- Front door and control panel of an electrical box on a welding machine; keeps out dust and spatter.
- Datum: middle of the box's front frame, 240 × 280; u right, v up, as one faces it.
- A lip stands 20 mm out from the frame, 191 × 239 outside. It presses into a 6 mm foam gasket glued inside the door, whose inner face is 24 mm from the frame.
- Hinge pins, upright, at u 110.5, 10 mm in front of the frame. Two lugs are welded inside the door. It opens 100° and lifts off.
- An M6 earth stud with a 14 mm contact flange is welded inside the door at (45, 70), since the main switch on the door carries 230 V.
- 22 mm devices to IEC 60947-5-1, keyed against turning: (−58, 62), (−13, 62), (−48, −84), (60, −88).
- Lock: 22 mm barrel, 20 across flats, at (−66, −14).
- An M4 screw through the lower edge, u 80, 14 mm before the frame, stops a shut door from being lifted.
- 100 a year.

The panel takes a palm on the emergency stop and has to press evenly on foam, so it needs stiff edges. I fold a shallow tray from 1.5 mm DC01, 234 × 274 and 19.5 deep, which leaves 3 mm of frame showing all round.

The depth comes from the hinge. The rim ends 6 mm from the frame, and its corner passes 7.6 mm from the pin's axis as the door swings. The frame is 10 mm from that axis, so the rim clears it.

The upright edges have 8 mm bevels, made with two bends each. The corners are welded and dressed.

The laser cuts the 22.3 mm device holes with a 3.2 mm notch, and the lock's hole with two flats, so nothing turns when it is operated. A 5.4 mm hole in the lower rim takes a pressed-in nut for the M4 screw. Powder coat follows welding, with the earth stud masked: its thread and contact flange must stay bare.

The model, in CadQuery:

```python
"""Door. The origin is the middle of its inner face, 24 mm in front of the box's frame; x is u, y is v, and z points out of the box.
DOOR_IN and the keeper's depth count from the box's back, which lies 124 mm behind the frame's face."""

import math
import cadquery as cq

SHEET = 1.5
TAB_PLAY = 0.2  # across the lock's two flats
CORNER_GAP = 0.2  # twice the gap between two flanges of a folded corner
DOOR_W, DOOR_H, DOOR_DEEP, DOOR_IN, DOOR_BEVEL = 234, 274, 19.5, 148, 8
KEEPER_AT = (80, 138)  # the keeper (u, depth) passes under the lip: a shut door can't be lifted off
CLINCH = {4: (5.4, 7.9, 2), 6: (8.7, 11, 4)}  # self-clinching nuts: hole, outside, height
CLINCH_HOLE = CLINCH[4][0]
DEVICE_HOLE, NOTCH_W, NOTCH_OVER = 22.3, 3.2, 24.1  # IEC 60947-5-1, 22 mm devices, with the notch that keeps them from turning
LOCK_FLATS = 20
STOP_AT, TWIN_AT, LOCK_AT, SWITCH_AT, LAMP_AT = (-58, 62), (-13, 62), (-66, -14), (-48, -84), (60, -88)

BEVEL_SET = math.tan(math.radians(45 / 2))  # how far a 45 degree bend sets back, for each mm of its radius
DOOR_FLAT = DOOR_W / 2 - DOOR_BEVEL - 2 * SHEET * BEVEL_SET  # half the width between the bevels' bends


def door_section(inset):
    """Across the door, as (u, depth behind its face): the outside, or what lies so far within it."""
    half = [(DOOR_W / 2 - DOOR_BEVEL - inset * BEVEL_SET, inset), (DOOR_W / 2 - inset, DOOR_BEVEL + inset * BEVEL_SET), (DOOR_W / 2 - inset, DOOR_DEEP)]
    points = half + [(-u, depth) for u, depth in reversed(half)]
    return cq.Sketch().polygon(points + points[:1]).vertices("not >Y").fillet(2 * SHEET - inset).reset()


def across(v):
    """A workplane across the door at v, with x as u and y as the depth behind the door's face."""
    return cq.Workplane(cq.Plane(origin=(0, v, SHEET), xDir=(1, 0, 0), normal=(0, 1, 0)))


edge = DOOR_H / 2 - 2 * SHEET
half_length = edge + SHEET - CORNER_GAP / 2
door = (
    across(0).placeSketch(door_section(0)).extrude(half_length, both=True)
    .cut(across(0).placeSketch(door_section(SHEET)).extrude(half_length, both=True))
)

# room for the bends of top and bottom
room = (
    across(edge)
    .polyline([(-DOOR_FLAT - 2 * SHEET, 0), (DOOR_FLAT + 2 * SHEET, 0), (DOOR_FLAT, 2 * SHEET), (-DOOR_FLAT, 2 * SHEET)])
    .close()
    .extrude(SHEET)
)
door = door.cut(room).cut(room.mirror("XZ"))

# a right-angle bend, and the flange beyond it
c = math.sqrt(0.5)
bend = (
    cq.Workplane("YZ")
    .moveTo(edge, SHEET)
    .threePointArc((edge + 2 * SHEET * c, -SHEET + 2 * SHEET * c), (edge + 2 * SHEET, -SHEET))
    .lineTo(edge + SHEET, -SHEET)
    .threePointArc((edge + SHEET * c, -SHEET + SHEET * c), (edge, 0))
    .close()
    .extrude(DOOR_FLAT, both=True)
)
rim = door_section(0).rect(DOOR_W, 4 * SHEET, mode="s")
flange = bend.union(across(edge + SHEET).placeSketch(rim).extrude(SHEET))
door = door.union(flange).union(flange.mirror("XZ"))

devices = [STOP_AT, TWIN_AT, SWITCH_AT, LAMP_AT]
notch = NOTCH_OVER - DEVICE_HOLE / 2
device_holes = (
    cq.Workplane("XY").pushPoints(devices).circle(DEVICE_HOLE / 2).extrude(SHEET)
    .union(cq.Workplane("XY").pushPoints([(u, v + notch / 2) for u, v in devices]).rect(NOTCH_W, notch).extrude(SHEET))
)
# a round with two flats
lock_hole = (
    cq.Workplane("XY").center(*LOCK_AT).circle(DEVICE_HOLE / 2).extrude(SHEET)
    .intersect(cq.Workplane("XY").center(*LOCK_AT).rect(LOCK_FLATS + TAB_PLAY, 2 * DEVICE_HOLE).extrude(SHEET))
)
keeper_hole = (
    cq.Workplane("XZ", origin=(0, -DOOR_H / 2, 0))
    .center(KEEPER_AT[0], KEEPER_AT[1] - DOOR_IN)
    .circle(CLINCH_HOLE / 2)
    .extrude(-SHEET)
)

result = door.cut(device_holes).cut(lock_hole).cut(keeper_hole)
```
